The gears at the root of a powered prosthetic finger need a cover that moves with the finger. Datum: the knuckle axis, in the middle of the finger; x toward the tip, y along the axis, z toward the palm.

- It goes over a metal gear carrier, 10.8 mm wide, from the back of the finger. The carrier reaches to x = -16.4 and has a rim whose rear face is at x = 3.9. Behind the rim, from x = -6, it has a ring of 12 mm outside diameter, whose axis runs along x at y = 0, z = -14.7.
- It is held without screws by a barb on each side of the carrier: x = -10.5 to -4.5, z = -5.8 to -5, standing out to y = ±6.8.
- The finger turns 90° inside a hood of 23.2 mm inner radius about the knuckle axis, 15.6 mm wide with a rounded roof.
- Parts of the fixed knuckle, 12.2 mm wide, pass inside the cover's sides at the axis. The rest of it is 15 mm wide and lies behind the axis, toward the palm: with the finger open, its back face runs from x = -3.9, z = -1.2 to x = -19.8, z = 4.9. It is hollowed to a radius of 4.05 mm about the axis, where the ends of the cover's sides have to turn.
- It carries no working load, but has to survive knocks. Grease inside.

2,000 a year.

Clipping over barbs asks for a tough, springy wall, and 2,000 a year pay for a mould, so this is a moulding in glass-filled nylon with 1.1 mm of wall.

The cover is 14.8 mm wide, which leaves 12.6 mm inside: 0.2 mm on each side of the fixed knuckle. The barbs stand about 0.5 mm into the walls, so each side springs out by that much and then snaps over its barb into a window.

The back is an arc of 15.3 mm radius. Its farthest point is 22.8 mm from the knuckle axis, so it turns inside the hood with 0.4 mm to spare. The side edges are rounded almost to a half circle, to follow the hood's roof.

Two ears of 3.7 mm radius run down over the ends of the knuckle axis. The front edge stops 0.05 mm short of the carrier's rim. The hollow is open toward the palm, with draft on its sides, so the core draws out that way.

CAD program (FreeCAD, mm):

```python
"""Knuckle housing."""

import math
import FreeCAD as App
import Part
from FreeCAD import Vector

FIT = 0.05  # play between the cover and the carrier's rim and barbs
DRAFT = math.tan(math.radians(1))
RIM_X = 3.9
BARB_X = (-10.5, -4.5)
BARB_Z = (-5.8, -5)
HOUSING_W, HOUSING_WALL, HOUSING_R, HOUSING_CENTRE, SKIRT_Z, EAR_R = 14.8, 1.1, 15.3, (-3, -6.9), -3, 3.7


def polar(r, angle, centre=(0, 0)):
    return centre[0] + r * math.cos(math.radians(angle)), centre[1] + r * math.sin(math.radians(angle))


def lines(*points):
    """Straight edges through points of (x, z), on the housing's -y side."""
    return Part.makePolygon([Vector(x, -HOUSING_W / 2, z) for x, z in points]).Edges


def arc(*points):
    """An arc through three points of (x, z), on the housing's -y side."""
    return [Part.Arc(*[Vector(x, -HOUSING_W / 2, z) for x, z in points]).toShape()]


def along_y(edges):
    """Extrudes a closed outline over the housing's width."""
    return Part.Face(Part.Wire(edges)).extrude(Vector(0, HOUSING_W, 0))


def housing_profile(less, low):
    (x, z), r = HOUSING_CENTRE, HOUSING_R - less
    bottom, rear = (x, z - r), polar(r, 181, (x, z))
    return arc(bottom, polar(r, 224.5, (x, z)), rear) + lines(
        rear, (x - r - (low - z) * DRAFT, low), (RIM_X + 2, low), (RIM_X + 2, z - r), bottom)


def domed(less, r):
    """The housing's rounded body, so much smaller all round."""
    half, back, low = HOUSING_W / 2, HOUSING_CENTRE[1] - HOUSING_R, EAR_R + 1
    body = along_y(housing_profile(less, low))
    if less:
        points = [Vector(-20, side * (half - less + 0.55 * DRAFT * (z - SKIRT_Z)), z)
                  for side, z in ((1, back), (1, low), (-1, low), (-1, back))]
        sides = Part.Face(Part.makePolygon(points + points[:1])).extrude(Vector(RIM_X + 22, 0, 0))
        body = body.common(sides).removeSplitter()
    edges = [e for e in body.Edges
             if abs(e.CenterOfMass.y) > 1 and e.CenterOfMass.x < RIM_X + 1 and e.CenterOfMass.z < low - 0.1]
    return body.makeFillet(r, edges)


def housing_room():
    return domed(HOUSING_WALL, HOUSING_W / 2 - HOUSING_WALL - 0.35)


def housing_body():
    half, back = HOUSING_W / 2, HOUSING_CENTRE[1] - HOUSING_R
    r = 0.5  # between the ears and the skirt
    corner = (-EAR_R - r, SKIRT_Z + r)
    side = along_y(
        lines((-EAR_R - r, SKIRT_Z), (-20, SKIRT_Z), (-20, back - 1), (RIM_X - FIT, back - 1), (RIM_X - FIT, -0.5), (EAR_R, 0))
        + arc((EAR_R, 0), (0, EAR_R), (-EAR_R, 0))
        + lines((-EAR_R, 0), (-EAR_R, SKIRT_Z + r))
        + arc((-EAR_R, SKIRT_Z + r), polar(r, -45, corner), (-EAR_R - r, SKIRT_Z)))
    barbs = Part.makeBox(
        BARB_X[1] - BARB_X[0] + 0.3, HOUSING_W, BARB_Z[1] - BARB_Z[0] + 0.2 + FIT,
        Vector(BARB_X[0] - 0.15, -half, BARB_Z[0] - 0.2))
    return domed(0, half - 0.15).common(side).cut(barbs)


result = housing_body().cut(housing_room()).removeSplitter()
Part.show(result)
```
